- Purpose: close a micro servo from below, clamp its circuit board and motor upwards, and hold the lead.
- Datum: middle of the base, z up, x towards the lead.
- Case above: seam at z 3.6, foot 22.96 x 12.16. Its rebate is 0.75 deep and forms a cross of 16.2 x 11.2 and 22.0 x 5.8.
- Board: 20.2 x 9.7, underside at z 1.3, with corner notches of radius 2.65 about the screws. Solder ends reach down to z 1.0 at x -6.4, y ±3.3, and at x 3.2 to 7.2, y 2.6. The motor, 8 x 10 in plan about x -6.4, rests on the board at z 2.1 and reaches up to the case's deck at z 12.1.
- Four screws 1.0 x 15 at (±10.25, ±4.85), heads 1.8 x 0.5. They thread into pilots from z 13.0 to 17.5, and the heads must not touch the surface the servo stands on.
- Lead: three 0.9 wires side by side leave at the +x end, tops at the seam, where the case fills its rebate over a width of 2.65. Users tug it.
- Dry, dusty use; 200,000 a year.

This is a shallow tray that has to push as well as close. I mould it in PA6, cored from above, with a 0.8 mm floor and 1° of draft outside.

Three ribs stand on the floor, clear of the solder ends. They stop at z 1.2, 0.1 mm short of the board. The two under the motor each carry two pointed pips, 0.6 mm across and 0.3 mm high, which reach 0.2 mm past the board's underside and crush to suit, so closing the screws presses board and motor home. Plain ribs with a bite of 0.04 mm would be too little: a 0.8 mm board may run 0.08 mm thin, which leaves a gap of 0.04 mm and no clamp. The pips still bite by 0.12 mm there, and a board that runs 0.08 mm thick stays 0.02 mm clear of the ribs. The rib at x 8.9 gets no pips: nothing backs the board there, and they would lift its end and strain the solder at x 3.2 to 7.2.

The corners are relieved by 1.0 mm. A 0.5 mm head then stays 0.5 mm clear of the base, and the 15 mm screw ends at z 16.0, 3 mm into its pilot. Pads inside keep 0.8 mm of material over each head's seat, and they fit the board's notches.

Four lips, 0.4 mm thick and 0.6 mm high, fill the rebate with 0.1 mm of play and overlap the seam against dust.

The lead lies in a 2.85 mm notch. A round rib rises 0.2 mm from its floor and bites into the insulation to keep a tug off the solder. Its hold needs a pull test.

The model, in CadQuery:

```python
"""Bottom cover. Origin in the middle of the base."""

import math
import cadquery as cq

body_l, body_w, corner_r = 22.8, 12.0, 0.5  # at the upper seam
bottom_h = 3.6
middle_h = 9.4
lower_seam = bottom_h
upper_seam = lower_seam + middle_h
case_draft, bottom_draft = 0.5, 1.0
slope = math.tan(math.radians(case_draft))
flare = middle_h * slope  # of the middle case, down to its foot
inside_r = 0.3
wall = 1.0
deck_t = 0.9
floor_t = 0.8
room_l, room_w, room_r = 21.0, 10.2, 0.4  # at the lower seam
play = 0.15  # room round what must not rub or bottom
lead_in = 0.2
crush = 0.2  # of the pips under the board
deck_z = upper_seam - deck_t  # underside of the gear deck, over the motor
lap_t = 0.4
lap_h = 0.6
lap_l = 16.0
lap_w = 5.6
relief_r, relief_h, relief_root_r, base_r = 1.75, 1.0, 0.55, 0.4
relief_pad_r = 2.45
board_ribs, board_rib_w = ((-9.2, 3.6), (-3.0, 7.0), (8.9, 3.6)), 0.7  # x and length
rib_gap, pip_d = 0.1, 0.6  # from the ribs up to the board; of the pips that bridge it
screw_x, screw_y = 10.25, 4.85
screw_hole_d = 1.2
screw_boss_r = 1.05
motor_l = 10.0
motor_z = deck_z - motor_l
board_t = 0.8
board_z = motor_z - board_t
wire_d = 0.9
notch_w, notch_r = 3 * wire_d + play, 0.2
grip_rib_d, grip_rib_h = 0.6, 0.2
screw_places = [(sx * screw_x, sy * screw_y) for sx in (-1, 1) for sy in (-1, 1)]


def room_outline(inset=0.0):
    """The inside of the case, with a screw column in each corner."""
    return (
        cq.Sketch()
        .rect(room_l - 2 * inset, room_w - 2 * inset)
        .push(screw_places)
        .circle(screw_boss_r + inset, mode="s")
        .clean()
        .reset()
        .vertices()
        .fillet(room_r - inset)
        .reset()
    )


def drafted_room(height, top_r):
    """An upward extrusion whose sides lean in by the case's draft, rounded at its top."""
    top = room_outline(height * slope).moved(cq.Location(cq.Vector(0, 0, height)))
    return (
        cq.Workplane()
        .placeSketch(room_outline(), top)
        .loft(ruled=True)
        .faces(">Z")
        .edges()
        .fillet(top_r)
    )


body_outline = cq.Sketch().rect(body_l, body_w + 2 * flare).vertices().fillet(corner_r).reset()
cover = (
    cq.Workplane(cq.Plane((0, 0, bottom_h), (1, 0, 0), (0, 0, -1)))
    .placeSketch(body_outline)
    .extrude(bottom_h, taper=bottom_draft)
)

# Corner reliefs for the screw heads
reliefs = (
    cq.Workplane()
    .pushPoints([(x + math.copysign(relief_r, x), y + math.copysign(relief_r, y)) for x, y in screw_places])
    .rect(4 * relief_r, 4 * relief_r)
    .extrude(relief_h)
    .edges("|Z")
    .fillet(relief_r)
    .faces(">Z")
    .edges()
    .fillet(relief_root_r)
)
cover = cover.cut(reliefs).faces("<Z").edges().fillet(base_r)

# Lips and room
# The four lips lap into the middle case, between the screw columns
seam = cq.Workplane(origin=(0, 0, bottom_h))
lips = (
    seam.rect(lap_l, room_w + 2 * lap_t)
    .extrude(lap_h)
    .union(cq.Workplane(origin=(0, 0, bottom_h)).rect(room_l + 2 * lap_t, lap_w).extrude(lap_h))
    .faces(">Z")
    .edges()
    .chamfer(lead_in / 2)
)
cover = (
    cover.union(lips)
    .cut(cq.Workplane(origin=(0, 0, bottom_h)).placeSketch(room_outline()).extrude(lap_h))
    .cut(
        drafted_room(bottom_h - floor_t, inside_r)
        .rotate((0, 0, 0), (1, 0, 0), 180)
        .translate((0, 0, bottom_h))
    )
)

# Pads over the reliefs, and ribs under the board
pads = (
    cq.Workplane(origin=(0, 0, floor_t))
    .pushPoints(screw_places)
    .circle(relief_pad_r)
    .extrude(relief_h)
    .intersect(
        cq.Workplane(origin=(0, 0, floor_t))
        .rect(room_l + wall / 2, room_w + wall / 2)
        .extrude(relief_h)
    )
)
cover = cover.union(pads).cut(reliefs)  # each screw head seats on one flat
for x, length in board_ribs:
    cover = cover.union(
        cq.Workplane(origin=(x, 0, floor_t))
        .slot2D(length, board_rib_w, 90)
        .extrude(board_z - rib_gap - floor_t, taper=bottom_draft)
    )

# Pips that clamp the board and the motor against the deck; the last rib has none, as no motor backs the board there
for x, length in board_ribs[:2]:
    for side in (-1, 1):
        place = cq.Vector(x, side * (length / 2 - board_rib_w), board_z - rib_gap)
        pip = cq.Solid.makeCone(pip_d / 2, pip_d / 6, rib_gap + crush, place, cq.Vector(0, 0, 1))
        cover = cover.union(cq.Workplane(obj=pip))

# Screw holes
cover = cover.cut(cq.Workplane().pushPoints(screw_places).circle(screw_hole_d / 2).extrude(bottom_h))

# Notch for the lead, with a rib that bites into its insulation
notch = (
    cq.Workplane("YZ", origin=(room_l / 2 - wall, 0, bottom_h + wire_d))
    .rect(notch_w, 4 * wire_d)
    .extrude(3 * wall)
    .edges("|X")
    .fillet(notch_r)
)
grip_rib = (
    cq.Workplane("XZ", origin=((room_l + wall) / 2, 0, bottom_h - wire_d + grip_rib_h - grip_rib_d / 2))
    .circle(grip_rib_d / 2)
    .extrude((notch_w + wall) / 2, both=True)
)
cover = cover.cut(notch).union(grip_rib)

result = cover
```
